We need 150 a year of the left pivot for a tray in a wafer-cassette nest. The tray swings about half a degree on it, in vacuum.

Take the pivot axis and the nest's middle plane as datum.

- Bearing: 6 mm bore, 5 mm wide, inner face 104.5 mm out. Its inner ring is 8.2 mm across. The pin slides in from the middle and needs 0.1 mm of end play.
- Tray: a 2.5 mm apron lies flat, 4 mm off the axis, and ends 86.5 mm out. Its holes are 81.5 mm out: 3.4 mm diameter 5 mm above the axis, and 4.5 mm diameter 3.5 mm below. The lower one takes the M4 stud of the earth strap.
- Room: 10 mm radius about the axis.

A hand pulling on a back corner of the tray can put 290 N across the pin at the bearing. The pin gets wiped with alcohol; zinc, paint and ordinary grease are barred.

One end must be round for a bearing and the other flat for a sheet, so I turn the pin from 303 bar and mill two flats. 303 cuts cleanly and needs no coating in vacuum.

The journal is 5.99 mm, so it slides into the fitted bearing. It is 5.1 mm long: the bearing's width plus the end play. The 7.8 mm neck forms the shoulder, and touches only the 8.2 mm inner ring. It is also 0.2 mm thinner than the 8 mm across the flats, so the milling cutter passes clear of it.

The neck is most loaded where it meets the flat end, 20.5 mm from the bearing's middle: 290 × 20.5 / 46.6 mm³ = 128 MPa, about 60% of yield.

The flat end starts as an 18 mm disc, 14 mm long, which has room for an M3 and an M4 thread 8.5 mm apart. Both run right through its 8 mm, so no gas is trapped.

CAD program (CadQuery, mm):

```python
"""Left tray pin. Z runs outward along the pivot axis, from 72.5 mm off the nest's middle plane; X points up along the apron."""

import cadquery as cq

LEFT = -1
BEARINGS = {624: (4, 13, 5), 686: (6, 13, 5), 608: (8, 22, 7), 6901: (12, 24, 6)}
JOURNALS = {number: bore - 0.01 for number, (bore, _, _) in BEARINGS.items()}  # g6: the pin slides into the fitted bearing
WIDTHS = {number: width for number, (_, _, width) in BEARINGS.items()}
END_PLAY = 0.1  # on each side of the tray
LUG_IN = 104.5
TRAY_NECK = 86.5
PADDLE_D, PADDLE_T, PADDLE_IN, APRON_X, APRON_HOLES = 18, 8, 72.5, 81.5, (5, -3.5)


def apron_threads(side):
    return 3, 4 if side == LEFT else 3  # the stud for the host's earth strap takes the lower left hole


side = LEFT

journal, width = JOURNALS[686], WIDTHS[686]
pin = (
    cq.Workplane("XY")
    .circle(PADDLE_D / 2)
    .extrude(TRAY_NECK - PADDLE_IN)
    .faces(">Z")
    .workplane()
    .circle((PADDLE_T - 0.2) / 2)
    .extrude(LUG_IN - TRAY_NECK - END_PLAY)
    .faces(">Z")
    .workplane()
    .circle(journal / 2)
    .extrude(width + END_PLAY)
    .faces("<Z or >Z")
    .edges()
    .chamfer(0.4)
    .intersect(cq.Workplane("XY").box(2 * PADDLE_D, PADDLE_T, 100))
)
for v, d in zip(APRON_HOLES, apron_threads(side)):
    pin = pin.cut(
        cq.Workplane("XZ", origin=(v, 0, APRON_X - PADDLE_IN))
        .circle(d / 2)
        .extrude(PADDLE_T, both=True)
    )

result = pin
```
